The shoulder pin of a robot's arm turns in a bronze bush in each cheek of a steel turret. This part carries the bush in the cheek. Datum: the cheek's inner face.

1. The cheek is 6.35 mm thick with a 4.76 mm doubling plate outside it; both are steel and will be holed to suit.
2. The bush is 41 mm outside and 35 mm inside. Its body is 14.8 mm long from the datum, and its 49 mm flange lies on the inner side.
3. The two bushes must be in line across the turret.
4. An angle sensor covers the joint from 15.8 mm outward; its foot stands on the doubling plate from 35 mm off the axis.
5. Load: 15.7 kN radially on each bush at relief pressure.
6. Outdoor use, greased. 24 a year.

The cheek and its plate are only 11.1 mm thick together, too short for the whole bush. A boss 15.31 mm long supports all 14.8 mm of it and ends 0.5 mm short of the sensor. The bush then sees 15.7 kN / (35 × 14.8) = 30 MPa.

The boss is turned from S355 tube, 55 mm outside, with a finished bore of 41 mm. The finished wall is 7 mm, enough to weld to. Its inner end is flush with the cheek and gives the 49 mm flange a full seat. Outside, it stands 4.2 mm proud of the plate, which makes a corner for the weld, with 7.5 mm to the sensor's foot.

Weld heat would spoil a finished bore, so both bosses are bored in line after welding, and the bushes are pressed in last. A boss turned to the full 41 mm would leave nothing to bore away. This one is turned to a 38 mm bore, as the model has it, which leaves 1.5 mm a side; the bore is opened to 41 mm and chamfered in the turret.

The model, in FreeCAD:

```python
"""Shoulder boss."""

import FreeCAD as App
import Part
from FreeCAD import Vector

T5 = 4.76
T6 = 6.35
LEAD = 0.5  # the lead-in chamfer of shafts and bores
BOSS_PROUD = 4.2
BUSH_D = 41  # the seat of the flanged bronze bush
BOSS_WALL = 7  # once the bore is finished
BORING = 1.5  # left on each side of the bore, for boring in line after welding


def sleeve(bore, outside, start, end, edge):
    """The section of a round piece about z, with its corners chamfered."""
    inner, outer = bore / 2, outside / 2
    corners = [
        (inner + edge, start),
        (outer - edge, start),
        (outer, start + edge),
        (outer, end - edge),
        (outer - edge, end),
        (inner + edge, end),
        (inner, end - edge),
        (inner, start + edge),
    ]
    points = [Vector(r, 0, z) for r, z in corners]
    return Part.Face(Part.makePolygon(points + points[:1]))


def make_shoulder_boss():
    """As it is turned, before it is welded in."""
    boss_d = BUSH_D + 2 * BOSS_WALL
    boss_length = T6 + T5 + BOSS_PROUD
    section = sleeve(BUSH_D - 2 * BORING, boss_d, 0, boss_length, LEAD)
    return section.revolve(Vector(0, 0, 0), Vector(0, 0, 1), 360)


result = make_shoulder_boss()
Part.show(result)
```
